During a run, the buffer in this electrophoresis cell is live at up to 170 V and takes up about 45 W; its cover must show the gel, let heat out, and cut both poles as it is lifted, before a 12 mm finger gets in. With x and y from the chamber's middle and z from the bench, the cover rests on a rim at z = 52 that spans x = -73 to 117 and y = -65 to 65, and leaves free a supply with keys that stands beyond x = 72 and behind y = -17. The supply slides out to the rear with the cover on; its nose, with its top at z = 48, runs under the cover to y = -30, and its side rail, at z = 37 to 39.5, reaches out to x = 69.85. Two switch levers, at x = 77.5 and 105.5, lie below a slot from x = 69.5 to 113.5 and y = -37 to -34, which widens to y = -38.5 in the last 2.5 mm at each end; each trips when pressed to z = 41.7, takes 0.12 N and opens after 1.5 mm of lift, and a relay parts both poles once current stops. We make 2,000 cells a year, at most 65 mm high.

Clear polycarbonate, moulded with a 3 mm top, shows the gel and resists knocks. Eighteen slots, 56 x 4 mm, give about 40 cm² of vent and stop a 12 mm finger; they lie along the mould's draw.

Two arms reach down to z = 41, 0.7 mm past the trip point. The lid weighs about 0.95 N, against 2 x 0.12 N from the levers, so it stays down without a latch. The arms taper to find their slot, and end 6 mm above the long skirts' edges, on which the lid stands when put down.

Those skirts overlap the rim by 17 mm. Tilted up at the rear, the lid opens both switches at 1.5 x 135 / 29 = 7 mm, with the overlap still closed. The edge beside the supply has no skirt; there a gap of up to 7 x 125 / 135 = 6.5 mm opens first, too narrow for a 12 mm finger. Tilted up at the left, it opens the nearer switch at 7 to 8 mm but the other only at 25 to 30 mm, so there the second pole relies on the relay.

Ribs inside the skirts centre the lid with 0.3 mm of play, and 35° lead-ins guide it on.

The model, in CadQuery:

```python
"""Lid."""

import math

import cadquery as cq

DRAFT, RIB_DRAFT = 1, 0.6
SIDES = (-1, 1)
RIM_Z = 52
RIM_LEFT = -73
RIM_RIGHT = 117
RIM_Y = 65
BAY_X = 91.5
BAY_W = 44
BAY_LEFT, BAY_RIGHT = BAY_X - BAY_W / 2, BAY_X + BAY_W / 2
CARRIER_REAR = -37
ARM_X, ARM_INNER, ARM_T, ARM_PLAY, ARM_RIB = 14, 12, 2.2, 0.4, 1.2
ARM_KNEE, ARM_TIP, TIP_W, TIP_T = 47, 41, 6.5, 1.4  # length and taper of the arms
LID_LEFT, LID_RIGHT, LID_Y, LID_T = -77.5, 119.5, 70.5, 3
NOTCH_X, NOTCH_Y = 70.5, -19
SKIRT_Z, SHORT_SKIRT_X, SHORT_SKIRT_Z = 35, 38, 47
SLOT_L, SLOT_W, SLOT_PITCH, SLOT_ROWS = 56, 4, (62.5, 12), 9
LOCATOR_X, LOCATOR_Y, PLAY = (-69, 34), 58, 0.3
LEAD_IN = 35  # degrees, under the skirts and their ribs


def block(x0, x1, y0, y1, z0, z1, angle=DRAFT, r=0):
    """A drafted block, its plan given at z0."""
    plan = cq.Sketch().rect(abs(x1 - x0), abs(y1 - y0))
    if r:
        plan = plan.vertices().fillet(r).reset()
    return (
        cq.Workplane("XY", origin=((x0 + x1) / 2, (y0 + y1) / 2, z0))
        .placeSketch(plan)
        .extrude(z1 - z0, taper=angle)
    )


def lid_outside():
    corners = [
        (LID_LEFT, -LID_Y),
        (LID_RIGHT, -LID_Y),
        (LID_RIGHT, NOTCH_Y),
        (NOTCH_X, NOTCH_Y),
        (NOTCH_X, LID_Y),
        (LID_LEFT, LID_Y),
    ]
    plan = (
        cq.Sketch()
        .polygon(corners + corners[:1])
        .vertices("<X or >X or >Y")
        .fillet(4)
        .reset()
        .vertices(cq.selectors.NearestToPointSelector((NOTCH_X, NOTCH_Y, 0)))
        .fillet(1)
        .reset()
    )
    return (
        cq.Workplane("XY", origin=(0, 0, SKIRT_Z))
        .placeSketch(plan)
        .extrude(RIM_Z + LID_T - SKIRT_Z, taper=DRAFT)
        .faces(">Z")
        .edges()
        .fillet(1.5)
    )


def lid_arms():
    """Two ribbed arms on a web press the switch levers down; they end above the skirts, and taper to find their slot and to tilt out of it."""
    front, outer = CARRIER_REAR + ARM_PLAY, BAY_W / 2 - ARM_PLAY
    inset = (RIM_Z - ARM_KNEE) * math.tan(math.radians(RIB_DRAFT))
    tip = (
        cq.Workplane("XY", origin=(0, 0, ARM_KNEE))
        .moveTo((ARM_INNER + outer) / 2, front + ARM_T / 2)
        .rect(outer - ARM_INNER - 2 * inset, ARM_T - 2 * inset)
        .workplane(offset=ARM_TIP - ARM_KNEE)
        .moveTo(ARM_INNER + 0.15 + TIP_W / 2, front + 0.15 + TIP_T / 2)
        .rect(TIP_W, TIP_T)
        .loft(ruled=True)
    )
    return (
        block(ARM_INNER, outer, front, front + ARM_T, RIM_Z, ARM_KNEE, RIB_DRAFT)
        .union(tip)
        .union(block(outer - ARM_RIB, outer, front - ARM_RIB, front + 1, RIM_Z, ARM_KNEE, RIB_DRAFT))
        .mirror("YZ", union=True)
        .union(block(-ARM_X, ARM_X, front + PLAY, front + ARM_T - PLAY, RIM_Z, ARM_KNEE + 1, RIB_DRAFT))
    )


slots = (
    cq.Workplane("XY", origin=(0, 0, RIM_Z))
    .rarray(*SLOT_PITCH, 2, SLOT_ROWS)
    .slot2D(SLOT_L, SLOT_W)
    .extrude(LID_T + 1, taper=DRAFT)
)

lid = (
    lid_outside()
    .cut(block(LID_LEFT + LID_T, RIM_RIGHT + 2 * PLAY, LID_T - LID_Y, LID_Y - LID_T, SKIRT_Z, RIM_Z, r=1.5))
    .cut(block(SHORT_SKIRT_X, LID_RIGHT + 2, -LID_Y - 2, 0, SKIRT_Z, SHORT_SKIRT_Z, 3))
    .cut(block(BAY_LEFT - PLAY, BAY_X, 0, LID_Y + 2, SKIRT_Z, RIM_Z))  # the rear skirt ends clear of the supply's rail
    .cut(slots)
)

# ribs centre the skirts on the rim; a flange narrows the gap over the supply's nose
for s in SIDES:
    for x in LOCATOR_X:
        lid = lid.union(block(x - 1, x + 1, s * (RIM_Y + PLAY), s * (LID_Y - 1), RIM_Z, SKIRT_Z, RIB_DRAFT))
    lid = lid.union(
        block(LID_LEFT + 1, RIM_LEFT - PLAY, s * LOCATOR_Y - 1, s * LOCATOR_Y + 1, RIM_Z, SKIRT_Z, RIB_DRAFT)
    )
lid = lid.union(block(BAY_LEFT + 2, BAY_RIGHT - 2, NOTCH_Y - 3.5, NOTCH_Y - 1, RIM_Z, RIM_Z - 2))

# one lead-in runs from the skirts' edges up the ribs, and another under the short skirt
lid = (
    lid.cut(block(LID_LEFT + 2, LID_RIGHT, 2 - LID_Y, LID_Y - 2, SKIRT_Z, ARM_TIP, LEAD_IN))
    .cut(block(BAY_X, LID_RIGHT - 1.2, -RIM_Y - 1, 0, SHORT_SKIRT_Z, SHORT_SKIRT_Z + 2, LEAD_IN))
    .union(lid_arms().translate((BAY_X, 0, 0)))
)

result = lid
```
